In a two-stage spur drive this is the large wheel of the first stage. It shares its shaft with the small pinion of the second. x starts at the wheel's free face.

- Mating gear: 52 teeth, module 0.4, 20 degrees, 27.2 mm away, x=0–5; tooth force 179 N, reversing.
- Shaft seat: 10.01 mm, x=0.5–8, with a 3 × 3 key 6 long, centred at x=4.25 and standing 1.2 out of the shaft.
- Pinion: starts at x=8, with a 0.5 mm radius at its foot; the wheel goes up against it.
- A neighbouring shaft 27 mm away carries a toothed sector, 38 across, from x=8.1, and a disc, 30.6 across, at x=6.9–8.1.
- 200 a year.

A centre distance of 27.2 mm and a 52-tooth mate call for 84 teeth, 34.4 mm across the tips. The torque is 179 × 16.8 = 3 N m, which the key takes. The bore is ground to 10 mm and presses on by 0.01 mm, so the wheel does not rock when the load reverses.

The teeth are 5 mm wide, but the hub runs the full 8 mm to seat over the key and reach the pinion. It is 18 mm across, clear of the disc, whose edge passes 11.7 mm from this axis. The sector comes within 8 mm, only 0.1 mm beyond the hub's end. The last 0.8 mm is therefore stepped down to 15 mm, which clears its tips by 0.5 mm sideways.

A 0.7 mm lead-in at that end clears the radius at the pinion's foot. The free face has a ring 1.5 mm deep turned out of it.

The wheel is stainless 420, turned, hobbed, broached and hardened.

CAD program (CadQuery, mm):

```python
"""Fine gear."""

import math
import cadquery as cq


def polar(radius, angle, centre=(0, 0)):
    return centre[0] + radius * math.cos(math.radians(angle)), centre[1] + radius * math.sin(math.radians(angle))


FINE_M = 0.4
FINE_TEETH = 84
THINNING = 0.035  # off each tooth, for backlash; hobbed, not ground
ROOT_R = 0.5
SEAT_D = 10
KEY_B = 3
KEY_RISE = 1.4
FINE_W = 5
FINE_L = 8
FINE_HUB_D = 18
FINE_RIM_D = 29
FINE_RECESS = 1.5
FINE_NOSE_D, FINE_NOSE_L = 15, 0.8  # the hub is stepped down where it passes the sector
FINE_LEAD = 0.7  # clears the radius at the foot of the pinion
FINE_EDGE = 0.2
OVERSIZE = 1  # of the chamfered disc that trims the tooth ends


def tip_d(module, teeth):
    return module * (teeth + 2)


def gear_outline(module, teeth, thinning):
    """An involute spur gear with one tooth on +X."""
    pitch = module * teeth / 2
    base, root, tip = pitch * math.cos(math.radians(20)), pitch - 1.25 * module, pitch + module

    def half_tooth(r):
        roll = math.acos(min(base / r, 1))
        involute = math.tan(math.radians(20)) - math.radians(20) - math.tan(roll) + roll
        return math.degrees((math.pi * module / 2 - thinning) / (2 * pitch) + involute)

    # with this many teeth the root lies outside the base circle
    flank = [root, (root + pitch) / 2, pitch, (pitch + tip) / 2, tip]
    outline = cq.Workplane("XY").moveTo(*polar(root, -half_tooth(root)))
    for n in range(teeth):
        middle = 360 * n / teeth
        rising = [polar(r, middle - half_tooth(r)) for r in flank]
        falling = [polar(r, middle + half_tooth(r)) for r in reversed(flank)]
        if n:
            outline = outline.lineTo(*rising[0])
        outline = (
            outline.spline(rising[1:], includeCurrent=True)
            .lineTo(*falling[0])
            .spline(falling[1:], includeCurrent=True)
        )
    return outline.close()


# toothed rim, its tips chamfered at both ends
disc = (
    cq.Workplane("XY")
    .circle(tip_d(FINE_M, FINE_TEETH) / 2 + OVERSIZE)
    .extrude(FINE_W)
    .faces("<Z or >Z")
    .edges()
    .chamfer(FINE_EDGE + OVERSIZE)
)
gear = gear_outline(FINE_M, FINE_TEETH, THINNING).extrude(FINE_W).intersect(disc)

# hub, rounded at its foot, and its nose
gear = (
    gear.faces(">Z")
    .workplane(origin=(0, 0, 0))
    .circle(FINE_HUB_D / 2)
    .extrude(FINE_L - FINE_W - FINE_NOSE_L)
    .faces(">Z")
    .edges()
    .chamfer(FINE_EDGE)
)
gear = gear.edges(
    cq.selectors.BoxSelector(
        (-FINE_HUB_D / 2 - 1, -FINE_HUB_D / 2 - 1, FINE_W - 0.1),
        (FINE_HUB_D / 2 + 1, FINE_HUB_D / 2 + 1, FINE_W + 0.1),
        boundingbox=True,
    )
).fillet(ROOT_R)
gear = (
    gear.faces(">Z")
    .workplane(origin=(0, 0, 0))
    .circle(FINE_NOSE_D / 2)
    .extrude(FINE_NOSE_L)
    .faces(">Z")
    .edges()
    .chamfer(FINE_EDGE)
)

# recess in the web
recess = (
    cq.Workplane("XY")
    .circle(FINE_RIM_D / 2)
    .circle(FINE_HUB_D / 2)
    .extrude(FINE_RECESS)
    .faces(">Z")
    .edges()
    .fillet(ROOT_R)
)
gear = gear.cut(recess)

# bore and keyway
gear = gear.faces(">Z").workplane(origin=(0, 0, 0)).cskHole(SEAT_D, SEAT_D + 2 * FINE_LEAD, 90)
hub_keyway = cq.Workplane("XY").box(SEAT_D / 2 + KEY_RISE, KEY_B, FINE_L, centered=(False, True, False))

result = gear.cut(hub_keyway)
```
